This block joins a crawler's lift to its camera. Datum: camera axis in the front face; x forward, z up.

In front sits the camera's neck: spigot 36 x 2.8, flange 52, four M3 screws on radius 23 at 25, 155, 205 and 335 degrees. Its 32 mm bearing needs a stop 3 deep. Behind turn a 33.6 mm gear on the axis and a 17.6 mm pinion 24 above. Their motor plate takes M2.5 screws at y ±13.5, z 29 and y ±12, z -21, with 38 mm of depth behind; the motor's tail runs on to x -75, through the cover. A 34 x 24 board sits above.

Pivot posts, 14 mm with M5 screws, stand on both sides at x -35.4, z 28.3 and x -11.4, z 6.3. Two 78 x 22 x 9 LED bars shine forward, above and below. An M6 purge screw on a nylon washer closes the inside from the right, at x -24, z 53.

The head rises on 252 mm links from 6 to 66 degrees, past a bracket reaching x -56, z -47, and from between the legs of a guard hoop, 90 mm apart with their tops at z -58. Load 3.5 kg; water to 10 m. 200 a year.

Everything in the head must line up with the camera axis and stay dry, so I mill one block from 6061.

The front gets the neck's seat with an O-ring recess, and a 29 mm bore behind it whose lip stops the bearing. The LED pockets are 9 deep at 53 mm above and below the axis, clear of the neck's flange.

From the back a room of 36 x 89 mm is cut to a ledge 17 mm behind the front face. The ledge carries the motor plate and the board. Recesses for gear and pinion go 11 deeper and leave a 6 mm front wall. A flat cover on a cord seal closes the back, with a can bonded into it round the motor's tail, which stands 20 mm out of the block.

The middle is 60 mm wide, so its side walls are 12 mm thick. The post threads end blind, with at least 2.2 mm left to the room.

The upper lamp bar runs the full 55 mm depth, but the lower one only 26. At full depth it would clear the bracket by 1 mm at rest and strike it as the head swings back. Its round ends clear the hoop's legs by only 0.8 mm a side at rest.

The part in CadQuery (millimetres):

```python
"""Head block."""

from math import cos, radians, sin, sqrt
import cadquery as cq

PITCH = {2: 0.4, 2.5: 0.45, 3: 0.5, 4: 0.7, 5: 0.8, 6: 1, 8: 1.25}  # ISO metric coarse
GLAND_DEPTH = 1.15
GLAND_WIDTH = 2.1
CARRIER_SPIGOT = 36
ARM_PIVOT = (-22, 62)
LINK_PIVOT = (2, 40)
LINK_L = 252
REST_ANGLE = 6
REACH = (LINK_L * cos(radians(REST_ANGLE)), LINK_L * sin(radians(REST_ANGLE)))
POST_D = 14
HEAD_AT = (264, 0, 60)
HEAD_L, HEAD_W, LAMP_Z, LAMP_L, LAMP_H, LOWER_LAMP_L, LAMP_PITCH = 55, 60, 53, 90, 33, 26, 28
HEAD_ROOM, HEAD_ROOM_Z, HEAD_LEDGE, HEAD_FRONT = (36, 89, 6), 16.5, 17, 6
HEAD_SEAL = (HEAD_ROOM[0] + 4.4, HEAD_ROOM[1] + 4.4, HEAD_ROOM[2] + 2.2)
HEAD_COVER_BOLTS = [(y, z) for y in (-24.3, 24.3) for z in (-31, -3, 25)] + [(y, LAMP_Z) for y in (-33, 33)]
MOUNT_BOLTS = [(-13.5, 29), (13.5, 29), (-12, -21), (12, -21)]
HEAD_VALVE_X, LAMP_WIRE_X, LED_BAR = -24, -20, (78, 22, 9)
NECK_BOLTS = [(23, a) for a in (25, 155, 205, 335)]
HEAD_BOARD = (34, 24, 47.5)
HEAD_BOARD_BOLTS = [(-13, -8.5), (13, -8.5)]
GEAR_M = 0.8
ROLL_TEETH = 40
SMALL_TEETH = 20
ROLL_MOTOR_Z = GEAR_M * (ROLL_TEETH + SMALL_TEETH) / 2
SIDES = (-1, 1)


def polar(r, angle, centre=(0, 0)):
    return centre[0] + r * cos(radians(angle)), centre[1] + r * sin(radians(angle))


def bored(body, plane, places, *steps, way=-1):
    """A stepped hole: (diameter, depth) from the plane, along its normal (way=1) or against it (way=-1)."""
    for d, depth in steps:
        body = body.cut(plane.pushPoints(places).circle(d / 2).extrude(way * depth))
    return body


def tapped(body, plane, places, d, depth, way=-1):
    """A blind thread, with the tapping drill two pitches deeper."""
    return bored(body, plane, places, (d, depth), (d - PITCH[d], depth + 2 * PITCH[d]), way=way)


def wire_way(body, plane, places, d, depth):
    """Behind a potted lamp, whose back squeezes an O-ring round it."""
    return bored(body, plane, places, (7.2, GLAND_DEPTH), (d, depth))


ARM_EYE, LINK_EYE = ((x + REACH[0] - HEAD_AT[0], z + REACH[1] - HEAD_AT[2]) for x, z in (ARM_PIVOT, LINK_PIVOT))


def across(x, z=0):
    """A workplane across the head, seen from the front: y to the right, z up."""
    return cq.Workplane("YZ", origin=(x, 0, z))


def rounded(plane, length, width, r, depth):
    return plane.rect(length, width).extrude(depth).edges("|X").fillet(r)


def head_bar(side, length):
    """The middle block and one of its lamp bars, with a cutter's radius between them."""
    under, r = LAMP_Z - LAMP_H / 2, 5.5
    half, end = HEAD_W / 2, (LAMP_L - LAMP_H) / 2
    centre = LAMP_Z - sqrt((LAMP_H / 2 + r) ** 2 - (half + r - end) ** 2)
    cutter = cq.Vector(half + r, centre)
    touch = cutter + (cq.Vector(end, LAMP_Z) - cutter).normalized() * r
    top = LAMP_Z + LAMP_H / 2
    return (
        across(0)
        .moveTo(-half, -side * under)
        .lineTo(half, -side * under)
        .lineTo(half, side * centre)
        .tangentArcPoint((touch.x, side * touch.y), relative=False)
        .tangentArcPoint((end, side * top), relative=False)
        .lineTo(-end, side * top)
        .tangentArcPoint((-touch.x, side * touch.y), relative=False)
        .tangentArcPoint((-half, side * centre), relative=False)
        .close()
        .extrude(-length)
    )


block = head_bar(1, HEAD_L).union(head_bar(-1, LOWER_LAMP_L))

# room for the roll drive
back = across(-HEAD_L, HEAD_ROOM_Z)
block = block.cut(rounded(back, *HEAD_ROOM, HEAD_L - HEAD_LEDGE))
ledge = across(-HEAD_LEDGE)
block = block.cut(ledge.circle(17.6).extrude(HEAD_LEDGE - HEAD_FRONT))
block = block.cut(ledge.pushPoints([(0, ROLL_MOTOR_Z)]).circle(10).extrude(HEAD_LEDGE - HEAD_FRONT))

block = block.cut(
    across(0)
    .pushPoints([(0, side * LAMP_Z) for side in SIDES])
    .slot2D(LED_BAR[0] + 0.2, LED_BAR[1] + 0.2)
    .extrude(-LED_BAR[2])
)

valve = cq.Workplane("XZ", origin=(HEAD_VALVE_X, 2.5 - LAMP_L / 2, LAMP_Z))
block = block.cut(valve.rect(18, LAMP_H).extrude(3))
block = bored(block, valve, [(0, 0)], (6, LAMP_L / 2 - 2.5 - HEAD_ROOM[0] / 2 + 1))

# cord groove round the room
length, width, r = HEAD_SEAL
groove = rounded(back, length + 2, width + 2, r + 1, GLAND_DEPTH).cut(
    rounded(back, length - 2, width - 2, r - 1, GLAND_DEPTH)
)
block = block.cut(groove)

block = tapped(block, across(-HEAD_L), HEAD_COVER_BOLTS, 3, 7, way=1)
block = tapped(
    block, ledge, MOUNT_BOLTS + [(y, HEAD_BOARD[2] + z) for y, z in HEAD_BOARD_BOLTS], 2.5, 5.2, way=1
)

# The bore for the spigot, with the recess for the O-ring round its root.
seat_r, lead = CARRIER_SPIGOT / 2, 0.3
seat = (
    cq.Workplane("XY")
    .polyline([
        (0, 0),
        (0, seat_r + GLAND_WIDTH),
        (-GLAND_DEPTH, seat_r + GLAND_WIDTH),
        (-GLAND_DEPTH, seat_r + lead),
        (-GLAND_DEPTH - lead, seat_r),
        (-3, seat_r),
        (-3, 29 / 2),
        (-HEAD_FRONT, 29 / 2),
        (-HEAD_FRONT, 0),
    ])
    .close()
    .revolve(360, (0, 0, 0), (1, 0, 0))
)
block = block.cut(seat)
block = tapped(block, across(0), [polar(*p) for p in NECK_BOLTS], 3, 5.8)

lamp_seat = across(-LED_BAR[2])
block = tapped(
    block, lamp_seat, [(y * LAMP_PITCH / 2, side * LAMP_Z) for side in SIDES for y in SIDES], 3, 5
)
block = wire_way(block, lamp_seat, [(0, LAMP_Z)], 4, HEAD_LEDGE - LED_BAR[2])
block = wire_way(block, lamp_seat, [(0, -LAMP_Z)], 4, 14)
underside = cq.Workplane("XY", origin=(LAMP_WIRE_X, 0, -LAMP_Z - LAMP_H / 2))
block = bored(block, underside, [(0, 0)], (5, 7), (4.2, 42), way=1)  # plugged for good, with sealant

for side in SIDES:
    flank = cq.Workplane("XZ", origin=(0, side * (HEAD_W / 2 + 5), 0))
    block = bored(block, flank, [ARM_EYE, LINK_EYE], (POST_D, 6), (5, 13.6), (4.2, 14.8), way=side)

result = block
```
